Seal the gap between a robot's deck and its electronics hatch against rain and a garden hose. The hatch's underside seats 4 mm above the deck on hard stops. The hatch is 3 mm aluminium, held by twelve M5 screws, so the seal must not push hard enough to bow it between them.

A steel rim, 4 high, already surrounds the opening, and the seal goes outside it. Datum: the opening's rear edge on the centreline. The rim's outside runs x -4 to 254, y ±105, with 10 mm corners. It also follows a tongue of deck that enters from the rear: y ±19 as far as x 117, with 16 mm corners. Standoffs 7.1 across, one for each screw, stand outside the rim at (-168, ±116), (-36, ±19), (-13, ±117), (41, ±117), (103, 0), (264, ±120) and (267, 0). The hatch comes off several times a year, and the seal should stay behind on the deck.

A gap held at 4 mm by hard stops suits a soft closed-cell sponge. I take it 6 mm thick, so it is squeezed by a third: enough to follow a slightly wavy sheet, without crushing the cells for good.

The band is 8 mm wide. The nearest standoffs leave 8.4 mm beside the rim, so it just passes inside them, and none of the twelve hatch screws lies within the sealed area. Narrow also means gentle. About 1,150 mm of band is 9,200 mm2, and at an assumed 0.05 MPa that is 460 N, under 40 N for each screw. That is easy on the screws, but the hatch still bows. Its longest span between them, 223 mm along each side, carries 0.4 N/mm; with a 100 mm strip of the sheet taken as a simple beam, it rises by up to 0.8 mm. The sponge there keeps 1.2 mm of squeeze, a fifth, so it still seals. To keep the hatch nearly flat, the sponge must be a softer grade, 0.02 MPa at most when squeezed by a third, which cuts the bow to about 0.3 mm.

It is one closed ring, cut from self-adhesive sheet on a steel-rule die, a cheap tool that leaves no joints to leak. The inner outline is the rim's own outside, so the rim locates the band while it is being stuck to the deck.

The model, in FreeCAD:

```python
"""Hatch gasket. x = 0 lies 186 mm behind the datum, the opening's rear edge; z = 0 is the gasket's underside, on the deck."""

import math

import FreeCAD as App
import Part
from FreeCAD import Vector

PAD_T = 6
OPENING_X, OPENING_Y, OPENING_R = (186, 436), 101, 6
TONGUE_X, TONGUE_Y, TONGUE_R = 307, 23, 20  # the tongue of deck that enters the opening from the rear
KERB_W = 4
HATCH_GASKET_W = 8


def both_sides(half):
    """An outline from its half on the +y side."""
    return [*half, *[(x, -y, r) for x, y, r in reversed(half)]]


def outline(corners):
    """A face through square corners (x, y, radius)."""
    points = [Vector(x, y, 0) for x, y, r in corners]
    arcs = []
    for i, (x, y, r) in enumerate(corners):
        p = points[i]
        back = (points[i - 1] - p).normalize()
        ahead = (points[(i + 1) % len(points)] - p).normalize()
        middle = p + (back + ahead) * (r * (1 - math.sqrt(0.5)))
        arcs.append((p + back * r, middle, p + ahead * r))
    edges = []
    for i, (start, middle, end) in enumerate(arcs):
        edges.append(Part.LineSegment(arcs[i - 1][2], start).toShape())
        edges.append(Part.Arc(start, middle, end).toShape())
    return Part.Face(Part.Wire(edges))


def pad(corners, thick):
    return outline(corners).extrude(Vector(0, 0, thick))


def opening(grow=0):
    """Corners of the deck's opening over the electronics, or of a line that runs round it."""
    x0, x1, y, r = OPENING_X[0] - grow, OPENING_X[1] + grow, OPENING_Y + grow, OPENING_R + grow
    return both_sides([(TONGUE_X - grow, TONGUE_Y - grow, TONGUE_R - grow), (x0, TONGUE_Y - grow, r), (x0, y, r), (x1, y, r)])


HATCH_GASKET = opening(KERB_W + HATCH_GASKET_W), opening(KERB_W)

gasket = pad(HATCH_GASKET[0], PAD_T).cut(pad(HATCH_GASKET[1], PAD_T))

result = gasket
Part.show(result)
```
